In a walking robot's hip, a geared drive turns the leg about the thigh's length. This part closes the drive's output end and holds the output bearing. Datum: its front face, z rearward.
- Bearing: crossed roller, outside 106 mm, from z = 2 to 10. The ring gear behind meets this part at z = 11 and nips the bearing with a short spigot.
- A 94 mm output flange turns in the front opening; grease must stay in.
- The thigh's rim runs 1 mm ahead of the face. Inside 102 mm diameter there are 8 mm of room.
- On a 118 mm circle: four M3 screws from the front at 45° + 90°k, heads below the face; eight M4 from the rear at 22.5° + 45°k, ending at z = 3; two 4 mm stop pins at 0° and 180°, standing 5 mm proud.
- The ring gear measures 126 mm over its screw ribs.
- Peak tilting moment 320 N·m. Four a year.

The tilting moment sets the screws: 4 × 320 / (8 × 0.118) = 1.36 kN in the worst M4. I tap those holes right through the 11 mm body, so 8 mm of thread engages and no nuts are needed in the narrow gap to the thigh.

I mill the part from 7075-T6 and bore the bearing seat. Sixteen ribs, 126 mm over all, carry the screw circle, while the wall between them stays at 5 mm. The bearing's shoulder hangs on a 2 mm floor. It sees about 320,000 / (π × 53²) = 36 N/mm, roughly 70 MPa in bending.

The opening is 94.8 mm, a 0.4 mm gap round the flange. A nose 2 mm high, 100 mm across, fits the thigh's recess and lengthens that gap to 3.5 mm, which helps to hold the grease. The M3 heads sink 3.3 mm. The stop pins press into reamed through holes.

CAD program (FreeCAD, mm):

```python
"""Small tapped front housing."""

import FreeCAD as App
import Part
from FreeCAD import Vector
from math import acos, cos, degrees, radians, sin

bearing, body, ribs = 90, 116, 118
RIBS, RIB_R, RIB_FILLET = 16, 4, 3.5
ROLLER_Z = (2, 10)
SEAM_Z = (11, 13)
LABYRINTH = 0.4
SLIP = 0.04
GRIP = 0.01  # on the seats of thin bearing rings
DOWEL_TIGHT = 0.02
METRIC = {3: (3.4, 6.1)}  # clearance and head diameters


def polar(r, angle):
    return Vector(r * cos(radians(angle)), r * sin(radians(angle)), 0)


def tight(d):
    """The reamed hole that holds a dowel."""
    return d - DOWEL_TIGHT


def circle_of(d, count, start=0):
    return [polar(d / 2, start + 360 * k / count) for k in range(count)]


def cylinder(d, a, b):
    return Part.makeCylinder(d / 2, b - a, Vector(0, 0, a))


def holes(spots, d, a, b):
    return [cylinder(d, a, b).translated(p) for p in spots]


def seat(d, mouth, end):
    """A bore with a lead-in chamfer."""
    lead = 0.5
    return [cylinder(d, end, mouth - lead),
            Part.makeCone(d / 2, d / 2 + 0.5, lead, Vector(0, 0, mouth - lead))]


def arc(a, b, c):
    return Part.Arc(a, b, c).toShape()


def ribbed():
    """The ribbed outline of a drive."""
    r, rib = body / 2, ribs / 2
    # The fillet centres lie at this radius, and at this angle to either side of a rib
    far, reach = r + RIB_FILLET, RIB_R + RIB_FILLET
    side = degrees(acos((far ** 2 + rib ** 2 - reach ** 2) / (2 * far * rib)))
    step = 360 / RIBS

    edges = []
    for k in range(RIBS):
        angle = k * step
        centre = polar(rib, angle)
        c0, c1 = polar(far, angle - side), polar(far, angle + side)
        root0, root1 = polar(r, angle - side), polar(r, angle + side)
        tip0 = centre + (c0 - centre) * (RIB_R / reach)
        tip1 = centre + (c1 - centre) * (RIB_R / reach)
        middle0 = c0 + (root0 + tip0 - c0 * 2).normalize() * RIB_FILLET
        middle1 = c1 + (root1 + tip1 - c1 * 2).normalize() * RIB_FILLET
        edges += [
            arc(root0, middle0, tip0),
            arc(tip0, polar(rib + RIB_R, angle), tip1),
            arc(tip1, middle1, root1),
            arc(root1, polar(r, angle + step / 2), polar(r, angle + step - side)),
        ]
    return Part.Face(Part.Wire(edges))


mount_ribs = circle_of(ribs, 8, 22.5)
closing_ribs = circle_of(ribs, 4, 45)
cap_ribs = circle_of(ribs, 4)
nose = bearing + 10 - SLIP
lip = bearing + 4 + 2 * LABYRINTH

part = ribbed().extrude(Vector(0, 0, SEAM_Z[0]))
part = part.multiFuse([
    cylinder(nose, -1.5, 0),
    Part.makeCone(nose / 2 - 0.5, nose / 2, 0.5, Vector(0, 0, -2)),
]).removeSplitter()

cuts = [cylinder(lip, -2, 1.5), cylinder(bearing + 11, 1.5, ROLLER_Z[0])]
cuts += seat(bearing + 16 - GRIP, SEAM_Z[0], ROLLER_Z[0])
cuts += holes(closing_ribs, METRIC[3][0], 0, SEAM_Z[0])
cuts += holes(closing_ribs, METRIC[3][1], 0, 3.3)
cuts += holes(mount_ribs, 4, 0, SEAM_Z[0])
cuts += holes(cap_ribs[::2], tight(4), 0, SEAM_Z[0])  # the hip yaw's stop dowels
for tool in cuts:
    part = part.cut(tool)

result = part.removeSplitter()
Part.show(result)
```
